A small motor with a 1 mm shaft, 37,500 rpm and 6 mN m at stall, has to drive a 56-tooth wheel of module 0.2 (20 degrees, shift -0.4, 11.44 over its tips) at 5.6 : 1, with 6.6 mm between centres that may be off by 0.05. Measured from the motor's front face, the wheel's teeth lie from 1.75 to 2.55 mm, the shaft ends at 2.7, and a fixed hood leaves a space 3.1 mm across up to 3.0. We use 20,000 a year, and our own hob cuts nothing finer than module 0.3.

5.6 : 1 from 56 teeth means 10 teeth here, on a pitch radius of 1 mm. The tooth force is then only 6 N, or about 6 / (0.8 x 0.2 x 0.3) = 125 MPa at the root, which brass carries. Since we can't hob module 0.2, I buy drawn pinion rod in C360, and we face, drill, ream and part it off.

The teeth are shifted by +0.4, which matches the wheel's -0.4 and keeps their feet thick. Their roots are 1.4 modules deep. That leaves 0.08 under the wheel's tips, more than the 0.05 by which the centres may close.

A length of 1.5 covers the wheel's 0.8 with room at both ends. The bore is 0.985 for a press on the shaft, and 0.3 of brass remains between it and the roots.

The part in build123d (millimetres):

```python
"""Motor pinion. Cut from drawn pinion rod. Its lower end is at z = 0, and sits 1.2 above the motor's front face."""

import math
from collections import namedtuple
from build123d import *

Gear = namedtuple("Gear", "module teeth shift thinning addendum dedendum pressure_angle", defaults=(1, 1.25, 20))
DEEP_ROOT = 1.4                           # in modules
MOTOR_PINION = Gear(0.2, 10, 0.4, 0, 0.9, DEEP_ROOT)


def pitch_r(gear):
    return gear.module * gear.teeth / 2


def tip_r(gear):
    return pitch_r(gear) + gear.module * (gear.addendum + gear.shift)


def base_r(gear):
    return pitch_r(gear) * math.cos(math.radians(gear.pressure_angle))


def root_r(gear):
    return pitch_r(gear) - gear.module * (gear.dedendum - gear.shift)


PRESS = 0.015
MOTOR_PINION_L = 1.5
MOTOR_SHAFT_D = 1
UP = (Align.CENTER, Align.CENTER, Align.MIN)


def polar(r, angle):
    return r * math.cos(angle), r * math.sin(angle)


def half_tooth(gear, r):
    """Half the angle that an involute tooth spans at radius r; radial inside the base circle."""
    alpha = math.radians(gear.pressure_angle)
    here = math.acos(base_r(gear) / max(r, base_r(gear)))
    thickness = gear.module * (math.pi / 2 + 2 * gear.shift * math.tan(alpha)) - gear.thinning
    return thickness / (2 * pitch_r(gear)) + math.tan(alpha) - alpha - math.tan(here) + here


def root_round(gear):
    """The radius at which the flanks run into a full round that touches the root circle."""
    base, radius = base_r(gear), 0
    for _ in range(30):
        centre = root_r(gear) + radius
        radius = (radius + min(base, centre) * (math.pi / gear.teeth - half_tooth(gear, centre))) / 2
    roll = math.sqrt(max(centre ** 2 - base ** 2, 0)) - radius
    return math.hypot(base, roll) if roll > 0 else math.sqrt(centre ** 2 - radius ** 2)


def teeth(gear, z=0, tip=None, root=None, play=0):
    """A toothed outline at height z, with its first tooth on +x. The roots are full rounds, unless a flat root's radius is given."""
    tip, foot, root = tip or tip_r(gear), root or root_round(gear), root or root_r(gear)
    start = base_r(gear) if base_r(gear) - foot > 0.05 else foot
    radii = (start, 0.55 * start + 0.45 * tip, tip)
    step, edges = 2 * math.pi / gear.teeth, []
    for k in range(gear.teeth):
        def at(r, side, tooth=k):
            return *polar(r, tooth * step + side * (half_tooth(gear, r) + play / r)), z
        if start > foot:
            edges += [Edge.make_line(at(foot, side), at(start, side)) for side in (-1, 1)]
        edges += [Edge.make_three_point_arc(*(at(r, side) for r in radii)) for side in (-1, 1)]
        edges.append(Edge.make_three_point_arc(at(tip, -1), at(tip, 0), at(tip, 1)))
        edges.append(Edge.make_three_point_arc(at(foot, 1), at(root, 0, k + 0.5), at(foot, -1, k + 1)))
    return Face(Wire.combine(edges)[0])


with BuildPart() as pinion:
    extrude(teeth(MOTOR_PINION), MOTOR_PINION_L)
    Cylinder((MOTOR_SHAFT_D - PRESS) / 2, MOTOR_PINION_L, align=UP, mode=Mode.SUBTRACT)

result = pinion.part
```
